The front of a dispensing robot's vertical axis needs a removable cover over its belt and rail. It is fixed to two end plates, each 10 mm thick, whose facing sides are 275 mm apart. Each has two M3 threads, in the middle of its thickness and 30 mm apart. A thin guard, already drilled, lies between the cover and the plates.

Two arms of the moving slide pass along the cover's long sides. Their inner faces are 82 mm apart. They carry a tool plate that sweeps across the front, 5 mm from the face the cover lies on, so no screw head may stand out.

A hand wiping off glue presses with 15 N at mid-length; the cover may give 0.8 mm there, counting nothing for the guard. We make 600 a year, and the deburring drum takes up to 300 mm.

Between two straight gaps a flat sheet is enough, so the questions are thickness and width.

Take 5052-H32 aluminium, 79 mm wide, on screws 285 mm apart. At 3 mm its stiffness is 79 x 3³ / 12 = 178 mm⁴, and 15 N bends it 15 x 285³ / (48 x 70,000 x 178) = 0.6 mm. At 2 mm it would give 2 mm and fail. Three millimetres leaves 2 mm to the tool plate.

The 79 mm width leaves 1.5 mm to each passing arm. The length is 295 mm, flush with the outer faces of both end plates and still short enough for the drum.

Four countersunk M3 screws lie flush; their cones take about 1.7 mm of the thickness. The blank is laser cut with 1 mm corners, countersunk, tumbled and anodised. It has no bends.

The model, in CadQuery:

```python
"""Z cover."""

import cadquery as cq

Z_ENDS = (-123, 152)
Z_PLATE_T = 10
Z_COVER_W = 79
Z_COVER_T = 3
Z_COVER_SCREWS = 30
CLEARANCE = {2.5: 2.9, 3: 3.4, 4: 4.5, 5: 5.5}

Z_COVER_L = Z_ENDS[1] - Z_ENDS[0] + 2 * Z_PLATE_T

cover = (
    cq.Workplane("XY")
    .box(Z_COVER_L, Z_COVER_W, Z_COVER_T, centered=(True, True, False))
    .edges("|Z")
    .fillet(1)
    .faces(">Z")
    .workplane(origin=(0, 0, Z_COVER_T))
    .rarray(Z_COVER_L - Z_PLATE_T, Z_COVER_SCREWS, 2, 2)
    .cskHole(CLEARANCE[3], 2.24 * 3, 90)
)

result = cover
```
